Two wheels, side by side with their axes 140 mm apart, throw a 74 mm plastic ball by squeezing it between them by about 5 mm in all; this is the soft tread of one wheel. It sits on a glass-filled nylon hub with a rim 56 mm across and 20 mm wide, which has a bead in the middle, 60 mm across and 3 mm wide, with twelve notches. The tread works through a window 25 mm high, turns at 6,000 rpm and takes, with the hardest ball, 75 N inward and 66 N along its surface for some 5 ms at each throw. It must grip a damp ball too. Yearly need: 10,000.

The gap between the treads has to be 74 - 5 = 69 mm, so each wheel's radius is (140 - 69) / 2 = 35.5 mm. That leaves 7.5 mm of soft material over the rim and 5.5 mm over the bead, enough to share the squeeze with the ball.

I choose a thermoplastic elastomer of 50 Shore A, in a grade that bonds to nylon, and mould it straight over the hub. There is no glue to fail at 6,000 rpm, and the material fills the bead's notches, so the surface drag is held by shape as well as by the bond.

The tread is 18 mm wide. It leaves 1 mm of bare rim on each side for the mould halves to close on, and 3.5 mm to each edge of the window. The edges are rounded by 2 mm, and 1 degree of draft from the middle makes a very slight crown.

A smooth tread would miss the need to grip a damp ball. The full drag takes a friction of 66 / 75 = 0.88, which soft rubber can reach on dry plastic; on a wet, smooth ball about 0.4 would be left, so the drag would fall to some 0.4 x 75 = 30 N and the ball would drop short. The tread therefore has 36 straight grooves across its full width, 1.5 mm wide and 1 mm deep, to let the water out. They lie about 6 mm apart, leave 4.5 mm over the bead and run the way the mould opens. I have no sum to show that they bring the friction back to 0.88, so the need is not yet shown to be met: throws with damp balls must show whether the grooves are enough.

The model, in build123d:

```python
"""Tyre."""

import math
from build123d import *

DRAFT = 1
WHEEL_R = 35.5  # a nip of 69: soft tyres, ball and mounts share the squeeze at about 60 N, which throws the ball at 13 to 15 m/s
TYRE_W = 18
TYRE_GROOVES = (36, 1.5, 1)  # count, width, depth; they let the water out from under a damp ball
HUB_R = 28
HUB_W = 20
HUB_BEAD = (30, 3)  # radius, width
HUB_RIBS = 6
LOW = Align.CENTER, Align.CENTER, Align.MIN


def slope(degrees):
    return math.tan(math.radians(degrees))


def post(radius, height, edge=0.0):
    with BuildPart() as cone:
        Cone(radius, radius - height * slope(DRAFT), height, align=LOW)
        if edge:
            fillet(cone.edges().sort_by(Axis.Z)[-1], edge)
    return cone.part


def hub_rim():
    """The outside of the hub: a rim with a notched bead, which keys the tyre."""
    with BuildPart() as rim_:
        add(post(HUB_R, HUB_W / 2))
        with BuildSketch():
            Circle(HUB_BEAD[0])
            with PolarLocations(HUB_BEAD[0] + 1, 2 * HUB_RIBS, 90 / HUB_RIBS):
                Circle(2.5, mode=Mode.SUBTRACT)
        extrude(amount=HUB_BEAD[1] / 2)
        mirror(about=Plane.XY)
    return rim_.part


with BuildPart() as tyre:
    add(post(WHEEL_R, TYRE_W / 2, 2))
    count, wide, deep = TYRE_GROOVES
    with PolarLocations(WHEEL_R, count):
        Box(2 * deep, wide, 2 * TYRE_W, rotation=(0, -DRAFT, 0), mode=Mode.SUBTRACT)  # the groove's floor follows the draft
    mirror(about=Plane.XY)
    add(hub_rim(), mode=Mode.SUBTRACT)

result = tyre.part
```
